In a robotic finger, this rod makes the middle joint bend when the knuckle bends. Positions are (y, z) from the knuckle axis with the finger straight, y toward the back.

- Lower pin, 2 mm, at (0, 9.8), in a slot 7.4 mm wide. Upper pin, 2 mm, at (-7.5, 39.4), between ears 7.2 mm apart.
- Both ends turn freely on their pins.
- Between them the rod runs through a 4 mm gap between two steel drive plates, each 1.5 mm thick, and must not rub on them. The plates lie in the lower pin's slot and can shift 0.2 mm sideways. A 2 mm pin through both crosses the gap at (-3.3, 11.4).
- The plates have a hollow of 1.8 mm radius that comes to rest against the rod's lower end; this is the finger's opening stop.
- The middle joint's 3 mm axle crosses at (-1.5, 35).
- The rod passes behind the finger's front wall, which ends at z = 23.5 with its inner face at y = -5.1.
- Tension: 135 N with 12 N at the fingertip.
- Greased, open to room air. 8,000 a year.

The pins fix a length of 30.5 mm. Their line passes 4.7 mm from the middle joint's axle, so a straight shank 2.4 mm deep clears the axle by 2 mm and carries the tension without bending. In front there is less room: the shank passes the plates' pin by 0.6 mm and the edge of the front wall by 0.3 mm, so it can't be made deeper there.

Both ends want wide heads, while the shank must be narrow. Cut from bar, most of the steel would become chips, so the link is injection moulded in 316 stainless and only its eyes are reamed, to 2.03 mm.

The lower head is 7.0 mm wide and nearly fills its slot. It can shift only 0.2 mm, and the drive plates as much the other way, so of the 0.6 mm on each side of the 2.8 mm shank at least 0.2 mm is left. The same width lets both plates land on the head when the finger opens; its 1.7 mm radius fits their hollow. The upper head is 6.7 mm wide, with a 2 mm radius.

Stress is low: 135 N over 6.5 mm² of shank is 21 MPa, and beside the lower eye 135 / (2 × 0.68 × 7) = 14 MPa.

The model, in FreeCAD:

```python
"""First link. The origin lies midway along the lower pin; z runs to the upper pin, x along the pins, y toward the back."""

import math
import FreeCAD as App
import Part
from FreeCAD import Vector

RUN = 0.03  # a pin's play in a reamed eye
PIN = 2  # hardened dowels, m6
LEAD_IN = 0.3  # the chamfer at the mouth of a reamed hole
EYE_R, ANCHOR_EYE_R = 2, 1.7
MIDDLE_JOINT = (-1.5, 35)
ANCHOR_1, CRANK_1 = (0, 9.8), (-6, 4.4)  # first link: from the knuckle housing to the middle segment
LUG_IN = 3.7
X = Vector(1, 0, 0)

crank = (MIDDLE_JOINT[0] + CRANK_1[0], MIDDLE_JOINT[1] + CRANK_1[1])
length = math.dist(ANCHOR_1, crank)
heads = (2 * LUG_IN - 0.4, 6.7)
wide, deep = 2.8, 2.4
eyes = (ANCHOR_EYE_R, EYE_R)

shank = Part.makeBox(wide, deep, length, Vector(-wide / 2, -deep / 2, 0))
shank = shank.makeFillet(0.5, [e for e in shank.Edges if e.BoundBox.ZLength > length / 2])

bar = shank.multiFuse([
    Part.makeCylinder(r, width, Vector(-width / 2, 0, z), X)
    for z, r, width in zip((0, length), eyes, heads)
]).removeSplitter()

hole_r = (PIN + RUN) / 2
mouth_r = PIN / 2 + LEAD_IN
for z, width in zip((0, length), heads):
    at = Vector(width / 2, 0, z)
    bar = bar.cut(Part.makeCylinder(hole_r, width + 1, at, -X))
    bar = bar.cut(Part.makeCone(mouth_r, hole_r, mouth_r - hole_r, at, -X))

result = bar
Part.show(result)
```
